Background: a crossed roller bearing in a robot gear has 40 rollers, each with its axis square to the next. Without something between them they would rub against each other and tip. Design that piece.

- Rollers: 4 mm diameter, 3.9 mm long, on a 60 mm pitch circle.
- Race: two facing V grooves that form a square channel 4 mm across, with its sides at 45 degrees to the bearing's axis.
- One piece goes between each two rollers. All 40 rollers and 40 pieces enter singly through a 6 mm hole. The last roller needs about 0.9 mm of free length in the race, and more than that would let the set rattle.
- It is only pushed along, at about 21 r/min at rated speed, in gear grease.
- 400,000 a year.

At 400,000 a year and with hardly any load, this is a moulded PA6 piece. It parts in its middle plane, so each mould half forms one face.

Each face has a saddle, and the two saddles lie square to each other because the neighbouring rollers do. Their radius is 2.4 mm against the roller's 2 mm, so the roller bears along the middle and grease can get in beside it.

The web between the saddles sets how full the race is. At 0.67 mm, forty rollers and forty spacers closed up leave about 0.9 mm, just what the last roller needs.

The outline is a 3.2 mm square with 0.8 mm corners, 0.8 mm narrower than the channel, and it passes the loading hole easily. The piece is 1.3 mm thick at its corners. A 1.4 mm hole through the web holds grease.

The part in FreeCAD (millimetres):

```python
"""Spacer. Keeps two crossed rollers apart: a saddle on each face, square to the other"""

import FreeCAD as App
import Part
from FreeCAD import Vector

ROLLER_D = 4
SPACER_SIDE = 3.2
SPACER_CORNER = 0.8
SPACER_T = 1.3
SPACER_WEB = 0.67  # fills the race to within 0.9 mm, which the last roller needs to pass the spacers' rims
SPACER_SADDLE_R = 2.4
SPACER_HOLE_D = 1.4  # holds grease

spacer = Part.makeBox(
    SPACER_SIDE, SPACER_SIDE, SPACER_T, Vector(-SPACER_SIDE / 2, -SPACER_SIDE / 2, -SPACER_T / 2)
)
corners = [e for e in spacer.Edges if abs(e.CenterOfMass.z) < 1e-6]
spacer = spacer.makeFillet(SPACER_CORNER, corners)

saddle_z = SPACER_WEB / 2 + SPACER_SADDLE_R
top_saddle = Part.makeCylinder(
    SPACER_SADDLE_R, ROLLER_D, Vector(0, -ROLLER_D / 2, saddle_z), Vector(0, 1, 0)
)
bottom_saddle = Part.makeCylinder(
    SPACER_SADDLE_R, ROLLER_D, Vector(ROLLER_D / 2, 0, -saddle_z), Vector(-1, 0, 0)
)
hole = Part.makeCylinder(SPACER_HOLE_D / 2, 2 * SPACER_T, Vector(0, 0, -SPACER_T))
spacer = spacer.cut(top_saddle).cut(bottom_saddle).cut(hole).removeSplitter()

result = spacer
Part.show(result)
```
